A drone's rotor would lift its shaft out of the bearings if nothing held it from below. This small piece does that.

1. Datum: the underside of the lower bearing's inner ring, which is 17 mm in bore and 22.8 mm outside.
2. The shaft ends 0.4 mm above the datum and has an M6 thread, 16 mm deep, in its end.
3. The piece turns with the shaft, inside a fixed opening of 31 mm.
4. It passes 221 N of lift into the inner ring, and must not touch the bearing's seal or outer ring.
5. Damp air and dust blow past it.
6. 4,000 a year.

The job needs a thick washer that bears on the inner ring alone. An outside of 21.5 mm covers most of the ring's face, stays inside its 22.8 mm edge, and leaves 4.7 mm to the fixed opening.

The shaft stops 0.4 mm short of the datum, so the screw clamps the ring and not the shaft's end. A 6.6 mm bore clears the M6 screw.

At 3 mm thick, the lift bends it across its middle with 221 / π × 5.5 mm = 387 N mm, or 17 MPa. The screw's own clamping bends it more, so the screw is tightened lightly and held by threadlocker. An M6 by 16 screw still enters the shaft by 12.6 mm.

I turn it from 303 stainless bar, which cuts freely and needs no coating in damp air. Both faces are plain.

The model, in build123d:

```python
"""Shaft retainer. z = 0 is its underside; its top, at z = 3, bears on the inner ring at the brief's datum."""

from functools import cache
from build123d import *

CLEAR = {3: 3.4, 4: 4.5, 5: 5.5, 6: 6.6}  # clearance holes
LIP_D = 31
BEARING_D = 35
BEARING_W = 10
SHAFT_D = 17
BEARING_Z = (26, 46)
NOSE_D = 22
RETAINER_T = 3


def ring(outside, bore, z0, z1, edge=0):
    with BuildPart() as body:
        with BuildSketch(Plane.XY.offset(z0)):
            Circle(outside / 2)
            Circle(bore / 2, mode=Mode.SUBTRACT)
        extrude(amount=z1 - z0)
        if edge:
            chamfer(body.edges().filter_by(GeomType.CIRCLE), edge)
    return body.part


SPACER_H = BEARING_Z[1] - BEARING_Z[0] - BEARING_W
RINGS = {"retainer": (NOSE_D - 0.5, CLEAR[6], RETAINER_T), "inner": (NOSE_D - 0.5, SHAFT_D + 0.25, SPACER_H), "outer": (BEARING_D - 0.3, LIP_D, SPACER_H)}  # outside, bore, length


@cache
def make_shaft_retainer():
    return ring(*RINGS["retainer"][:2], 0, RETAINER_T)


result = make_shaft_retainer()
```
